We need the rolling shell of a carton conveyor roller, 50 mm outside and 340 mm long, at most 300 g. A bearing carrier is pressed into each end and stays there for life. Measured inward from the tube's end face, the carrier's skirt is 45.1 ±0.11 mm in diameter and 16 mm long, and its bearing spreads it by about another 0.1 mm. A barb on the skirt, 45.8 mm across, has its holding face at 12.15 mm and tapers away towards 16 mm; the carrier's flange rests on the end face.

Cartons load the shell with 150 N at mid-length, carried 4.5 mm inside each end face, and it should sag less than 1 mm. A spring pushes the carriers outward with up to 38 N and jolts of 0.34 J. It works indoors at 0 to 35 °C, and 100,000 are needed a year at low cost.

Weight rules out steel: even a 1 mm wall comes to 0.41 kg. Extruded rigid PVC with a 2.8 mm wall weighs 0.20 kg and sags 150 × 331³ / (48 × 3,000 × 116,000) = 0.33 mm.

The extruded bore, 44.4 mm, varies too much for a press fit. After sawing, each end is therefore faced and bored in a collet to 45 mm, 17 mm deep, so the skirt never touches bottom. With the bore held to JS8, even the smallest skirt stays tight once its bearing is in.

A groove 46.2 mm in diameter runs from 12 to 15 mm. Its outer edge catches the barb with 0.15 mm to spare, so the snap closes before the flange seats; its hold against the jolts is to be tested. The groove leaves 1.9 mm of wall, close to the support where bending is small. The mouth opens to 46.2 mm over 1.5 mm, so the 45.8 mm barb enters freely and is squeezed gradually.

CAD program (build123d, mm):

```python
"""Tube, along z with the origin on its axis at mid-length: the end faces lie at z = +170 and -170."""

from build123d import *

TUBE_D, TUBE_L = 50, 340
TUBE_WALL = 2.8
TUBE_EDGE = 0.2
SOCKET_D, SOCKET_L, SOCKET_LEAD = 45, 17, 1.5  # bored for the carrier's skirt
CATCH_D, CATCH_AT, CATCH_W = 46.2, 12, 3  # groove for the carrier's barb

end, socket, catch = TUBE_L / 2, SOCKET_D / 2, CATCH_D / 2
with BuildPart() as tube:
    with BuildSketch():
        Circle(TUBE_D / 2)
    extrude(amount=end, both=True)
    chamfer(tube.edges().filter_by(GeomType.CIRCLE), TUBE_EDGE)
    Hole(TUBE_D / 2 - TUBE_WALL)
    with BuildSketch(Plane.XZ):  # at each end a socket with its lead-in and retaining groove
        Polygon((0, end), (0, end - SOCKET_L), (socket, end - SOCKET_L), (socket, end - SOCKET_LEAD),
                (catch, end), align=None)
        with Locations((0, end - CATCH_AT)):
            Rectangle(catch, CATCH_W, align=(Align.MIN, Align.MAX))
        mirror(about=Plane.XZ)
    revolve(axis=Axis.Z, mode=Mode.SUBTRACT)

result = tube.part
```
